- Joins a robot's hub motor, its brake and the bracket that holds the wheel.
- Datum: the axle, and s along it toward the wheel from the bracket's contact plane.
- Bracket: lies against s 0 from inboard, with clearance holes for M8 × 30 screws 68 and 88 mm above the axle, 33 to each side. It is 15 thick, and its lower edge is 59 mm above the axle.
- Motor: its cover, 4 thick with clearance holes, lies at s 18; behind it, from s 22, are six M6 threads on a 62 mm circle. Its 50 mm pilot reaches back to s 15.
- Brake: face at s −10, three M5 screws on a 76 mm circle.
- Brake housing: a cup of 106 mm bore and 117 mm outside, ending at s 0, with four radial M4 screws at s −5.
- A 32 mm nut turns in the centre.
- An M12 × 1 cable socket faces up at s 9. Leads pass to the brake side, and to the motor 48 mm above the axle.
- Kerb blow: 770 N sideways at the ground, 150 mm below the axle.
- Outdoors; 240 a year.

The neighbours lie on two sides, so I mill one 30 mm 6061-T6 plate from both. It ends 18 mm thick, 28 over the brake's spigot, and round at the hub, with a tab 86 mm wide that rises 100 mm above the axle.

The blow turns the tab with 770 N × 0.228 m = 176 N m at the bracket's screws. With the bracket's lower edge as pivot, the upper pair takes about 2.8 kN each, and 15 mm of M8 thread in the plate holds that.

On the motor side a 50 mm seat, 4 deep, centres the pilot. On the brake side a spigot of 105.9 mm fits the housing's bore, and its end is the brake's face. The M6 heads are sunk 13 mm there, so the brake covers them. A 40 mm bore clears the turning nut by 4 mm all round.

The socket's thread continues as a 10 mm hole down the tab into a 16 by 18 mm window, where the leads go either way. An annular pocket, 11 mm deep, takes out metal on the motor side.

Bare metal faces wouldn't keep rain out of the joints, and the window reaches 57 mm above the axle, where the housing's rim overlaps it by only 1.5 mm. So I bed the faces toward the motor's cover and the brake housing in liquid gasket, with an unbroken bead over the window and a dab under the four M4 heads. What squeezes out above the rim is wiped off before the bracket goes on, as the bracket's edge lies only 0.5 mm higher. A joint that is opened for service is cleaned and bedded anew.

The part in CadQuery (millimetres):

```python
"""Hub carrier. Z runs along the axle toward the wheel, with s 0 at z = 215; up is -X."""

import math
import cadquery as cq

PITCH = {4: 0.7, 5: 0.8}
CLEARANCE = {6: 6.6}
RUN_OUT = 2.5  # pitches drilled beyond a blind thread


def polar(radius, angle, z=0):
    return cq.Vector(radius * math.cos(math.radians(angle)), radius * math.sin(math.radians(angle)), z)


BRAKE_X = 205
CARRIER_X = 215
COVER_X = 233
HOUSING_R, SPIGOT_R, PILOT_D, LEAD_R, LEAD_SIDE = 58.5, 53, 50, 48, 4
HOUSING_SCREW_X, HOUSING_SCREW_ANGLES = 210, (45, 135, 225, 315)
LEAD_X = 224
WHEEL_SOCKET = (12, 1)
CARRIER_BORE = 40
TAB_HALF, TAB_TOP = 43, 100  # the carrier's tab rises toward its own -X
UPRIGHT_SCREWS = [(-height, y) for height in (68, 88) for y in (-33, 33)]

brake_face = cq.Workplane("XY", origin=(0, 0, BRAKE_X))
carrier_face = cq.Workplane("XY", origin=(0, 0, CARRIER_X))
length = COVER_X - BRAKE_X
thickness = COVER_X - CARRIER_X

# round the hub, both faces are bedded in liquid gasket
tab = (
    carrier_face.center(-TAB_TOP / 2, 0)
    .rect(TAB_TOP, 2 * TAB_HALF)
    .extrude(thickness)
    .edges("|Z")
    .fillet(4)
)
carrier = (
    carrier_face.circle(HOUSING_R + 2.5)
    .extrude(thickness)
    .union(tab)
    .edges("|Z")
    .edges(cq.selectors.BoxSelector((-50, -50, CARRIER_X), (-30, 50, COVER_X)))
    .fillet(12)
)
carrier = carrier.union(brake_face.circle(SPIGOT_R - 0.05).extrude(CARRIER_X - BRAKE_X))

# relief, bore and pilot
carrier = (
    carrier.cut(cq.Workplane("XY", origin=(0, 0, COVER_X - 11)).circle(112 / 2).circle(78 / 2).extrude(11))
    .cut(brake_face.circle(CARRIER_BORE / 2).extrude(length))
    .cut(cq.Workplane("XY", origin=(0, 0, COVER_X)).circle(PILOT_D / 2).extrude(-4))
)

lead_window = (
    brake_face.center(-LEAD_R - 1, 0)
    .rect(16, 18)
    .extrude(length)
    .edges("|Z")
    .fillet(6.5)
)
carrier = carrier.cut(lead_window)

# spindle, brake and upright screws
spindle_screws = brake_face.polarArray(31, 30, 360, 6)
brake_screws = brake_face.polarArray(38, 0, 360, 3)
carrier = (
    carrier.cut(spindle_screws.circle(CLEARANCE[6] / 2).extrude(length))
    .cut(spindle_screws.circle(11 / 2).extrude(13))
    .cut(brake_screws.circle(5 / 2).extrude(12))
    .cut(brake_screws.circle((5 - PITCH[5]) / 2).extrude(12 + RUN_OUT * PITCH[5]))
    .cut(carrier_face.pushPoints(UPRIGHT_SCREWS).circle(8 / 2).extrude(thickness))
)

# housing screws
for angle in HOUSING_SCREW_ANGLES:
    screw = cq.Workplane(
        cq.Plane(origin=polar(SPIGOT_R, angle, HOUSING_SCREW_X), xDir=(0, 0, 1), normal=polar(-1, angle))
    )
    carrier = carrier.cut(screw.circle(4 / 2).extrude(8)).cut(
        screw.circle((4 - PITCH[4]) / 2).extrude(8 + RUN_OUT * PITCH[4])
    )

# wheel socket and the lead's way down to the window
socket = cq.Workplane("YZ", origin=(-TAB_TOP, LEAD_SIDE, LEAD_X))
socket_d, socket_pitch = WHEEL_SOCKET
carrier = (
    carrier.cut(socket.circle(socket_d / 2).extrude(10))
    .cut(socket.circle((socket_d - socket_pitch) / 2).extrude(10 + RUN_OUT * socket_pitch))
    .cut(socket.circle(10 / 2).extrude(TAB_TOP - LEAD_R))
)

result = carrier
```
